Design the support for the start bar of a benchtop blood analyzer. The operator presses the bar with a gloved hand. It swings about a pin at its top and works a switch.

All heights are below the pin's axis:
1. The bar is 41 mm wide and its pin 3 mm thick.
2. The support fastens to four M3 bosses, 58 mm apart, at 18 and 84 mm. Their faces are 13 mm behind the pin. The shell wall that they stand on has its inner face 5.5 mm in front of the pin's axis.
3. A spring post stands at 54 mm in the middle, and two stop posts at 88 mm, 31 mm apart. All have 4.2 mm shanks for pressing in.
4. A circuit board lies against the rear, on two M3 screws 36 mm apart at 74 mm. Its switch (13.3 x 5.3 mm, at 90 mm) and lamps (at 79 mm) must face forward.
5. A push of 50 N can land on the two stops.

We build 1,000 a year.

At rest the bar lies against the front shell. Everything else that sets its movement sits on this one sheet, so pin, spring, stops and switch keep their places to each other.

It is 1.5 mm stainless 304, laser-cut and bent. A 68 x 90 mm plate lies on the bosses. A narrower neck above it carries two ears, folded forward 42 mm apart, which leaves the bar 0.5 mm at each side. The pin's holes are drilled through both ears in line, at 3.1 mm.

A 19 x 28 mm window lets switch and lamps face forward while the board stays behind. The board's screws go into pressed-in nuts, because their far side is shut in by the bar.

In a hard push each stop takes 25 N, about 14 mm from the nearest screw. On a strip 20 mm wide that gives 25 × 14 / 7.5 = 47 MPa, well below the yield of 304.

The part in CadQuery (millimetres):

```python
"""Bar bracket, in the analyzer's coordinates: x to the right, y to the rear, z up from the bench.

The pin's axis lies at y = -27, z = 138, and the bar's middle at x = 87.
"""

import cadquery as cq

THIN = 1.5  # sheet thickness
PROBE_X = 87
LIGHT_Z = 59
BAR_PIVOT = (PROBE_X, -27, 138)
BAR_BRACKET_Y, BAR_EAR_X, BAR_PIN_D = -14, 21, 3
BAR_SPRING_Z = 84
BAR_STOP = (15.5, 50)
SWITCH_Z = 48
FLOOR = 36
CLEAR = {3: 3.4}
CLINCH_D = {3: 4.2}  # holes for self-clinching nuts
STANDOFF_D = 4.2


def about(middle, size):
    return middle - size / 2, middle + size / 2


def grid(first, second):
    return [(a, b) for a in first for b in second]


def block(x, y, z):
    return cq.Workplane("XY", origin=(x[0], y[0], z[0])).box(x[1] - x[0], y[1] - y[0], z[1] - z[0], centered=False)


# x from the bar's middle, z from the bench
BAR_BOSSES = grid(about(0, 58), (54, 120))
SPRING_PILOT = [(0, BAR_SPRING_Z)]
BAR_STOPS = grid(about(0, 2 * BAR_STOP[0]), BAR_STOP[1:])
LIGHT_BOARD_POINTS = [(-18, LIGHT_Z + 5), (18, LIGHT_Z + 5)]

y, ear = BAR_BRACKET_Y, about(PROBE_X, 2 * BAR_EAR_X)
sheet = (y, y + THIN)
front, ear_z = BAR_PIVOT[1] - 5, about(BAR_PIVOT[2], 12)

plate = block(about(PROBE_X, 68), sheet, (FLOOR, 126)).edges("|Y").fillet(3)
neck = block((ear[0] + THIN, ear[1] - THIN), sheet, (126, ear_z[0]))

# bent ears, with the metal outside the ear faces
inside = block(ear, (front, y), ear_z).edges("|Z and >Y").fillet(THIN)
ears = (
    block((ear[0] - THIN, ear[1] + THIN), (front, y + THIN), ear_z)
    .edges("|Z and >Y").fillet(2 * THIN)
    .cut(inside)
)

window = block(about(PROBE_X, 19), sheet, (SWITCH_Z - 5, LIGHT_Z + 12)).edges("|Y").fillet(2)
pin = cq.Workplane("YZ", origin=BAR_PIVOT).circle((BAR_PIN_D + 0.1) / 2).extrude(30, both=True)

bracket = (
    plate.union(neck).union(ears)
    .cut(window)
    .copyWorkplane(cq.Workplane("XZ", origin=(PROBE_X, y, 0)))
    .pushPoints(BAR_BOSSES).circle(CLEAR[3] / 2).cutBlind(-THIN)
    .pushPoints(LIGHT_BOARD_POINTS).circle(CLINCH_D[3] / 2).cutBlind(-THIN)
    .pushPoints(SPRING_PILOT + BAR_STOPS).circle(STANDOFF_D / 2).cutBlind(-THIN)
    .cut(pin)
)

result = bracket
```
